Four level rails, one low and one high on each side, tie a bench's front posts to the cabinet behind it, 740 mm away, in a welded frame of coated steel tube with 60 mm posts. Only the left cabinet post is narrower, 30 mm wide, and a cross rail of the same height beside it meets the inner half of each left rail's end. The low pair lies between castor plates and a sheet floor 100 mm above them, and the high pair between a panel opening and the bench top, also 100 mm apart; the high left rail takes two water-hose clips with M4 screws in its underside, 190 and 290 mm from the cabinet and 10 mm inward of its middle. The worst load comes from a lift with 4.2 kN of thrust at its motor's peak and 0.4 kN of weight, which stands astride a cross bearer 240 mm from the cabinet and puts 3.1 kN on the nearer low rail; 400 rails are needed a year.

All four places have the same length and height, so one part serves them: 60 × 100 × 2 mm rectangular tube in S235, sawn square to 740 mm, welded in and coated with the frame. It stands on edge. The lift bends it with 3100 N × 240 × 500 / 740 = 503 N·m, and a section modulus of about 16.9 cm³ keeps that to 30 N/mm².

Two M4 threads in the underside take the hose clips, at 190 and 290 mm from the cabinet end. In a 2 mm wall they have just under three turns, which is enough for light clips on small hoses. I put them in every rail, though only one rail carries clips. The frame closes both ends of the tube, and without a hole the air inside would blow out through the last weld.

The model, in OpenSCAD:

```openscad
// Bench side rail. x runs from the front post to the cabinet, and z up from the underside; on the left side of the bench, -y is inward.

$fn = 96;

BENCH_D = 800;
POST = 60;
RAIL_H = 100;
TUBE_WALL = 2;
TUBE_R = 4;
BENCH_BAY = BENCH_D - POST;
LOOP_CLIP_X = 40;
LOOP_CLIPS_Y = [-190, -290];

POST_X = POST / 2;

length = BENCH_BAY;
w = POST;
h = RAIL_H;
clips = [for (y = LOOP_CLIPS_Y) [BENCH_BAY + y, POST_X - LOOP_CLIP_X]];

eps = 0.01;

// Holes that go up from the underside.
module drill(places, d, depth) {
    for (p = places)
        translate([p[0], p[1], -eps])
            cylinder(d = d, h = depth + 2 * eps);
}

module rounded_rectangle(w, h, r) {
    offset(r = r)
        square([w - 2 * r, h - 2 * r], center = true);
}

module box_section(w, h) {
    difference() {
        rounded_rectangle(w, h, TUBE_R);
        rounded_rectangle(w - 2 * TUBE_WALL, h - 2 * TUBE_WALL, TUBE_R - TUBE_WALL);
    }
}

difference() {
    translate([0, 0, h / 2])
        rotate([90, 0, 90])
            linear_extrude(height = length)
                box_section(w, h);
    drill(clips, 4, TUBE_WALL);
}
```
